A double gear spins on two thin ball bearings round a fixed column. Design the distance piece between the bearings' inner rings.

- Column: 15 mm across.
- Bearings: 15 x 24 x 5 mm; their inner rings are 17.9 mm across.
- Datum: the upper face of the lower bearing. The gear's own shoulders hold the two outer rings 10.0 mm apart.
- The gear's bore round this part is 22 mm, and turns at up to 1,900 rpm while the part stands still.
- An M6 screw clamps column, rings and this part with up to 5 kN.
- Four are needed a year, one for each drive module.

If the inner rings were held closer together than the outer ones, the clamp screw would load the balls sideways; if further apart, likewise. So the spacer is 10 mm long, the same as the distance between the gear's shoulders.

It is a ring of 17.5 mm with a bore of 15.1, turned from 6061-T6 bar. The outside stays just within the 17.9 mm inner rings and leaves 2.25 mm to the spinning gear. The bore is free on the column by 0.1 mm. The wall is only 1.2 mm, so I check the faces: with their edges broken by 0.2 mm they have 41 mm², and 5 kN makes 122 MPa. That is about half of what the alloy takes before it yields.

CAD program (FreeCAD, mm):

```python
"""Idler spacer."""

import FreeCAD as App
import Part
from FreeCAD import Vector

SMALL_BEARING_W = 5
COLUMN_D = 15
COLUMN_HEAD = 17.5
IDLER_L = 20

diameter = COLUMN_HEAD
bore = COLUMN_D + 0.1
length = IDLER_L - 2 * SMALL_BEARING_W
lead = 0.2  # lead-in on turned ends and bores

# Points (radius, z)
points = [
    (diameter / 2 - lead, 0),
    (diameter / 2, lead),
    (diameter / 2, length - lead),
    (diameter / 2 - lead, length),
    (bore / 2 + lead, length),
    (bore / 2, length - lead),
    (bore / 2, lead),
    (bore / 2 + lead, 0),
]
profile = Part.makePolygon([Vector(r, 0, z) for r, z in points + points[:1]])

result = Part.Face(profile).revolve(Vector(0, 0, 0), Vector(0, 0, 1), 360)
Part.show(result)
```
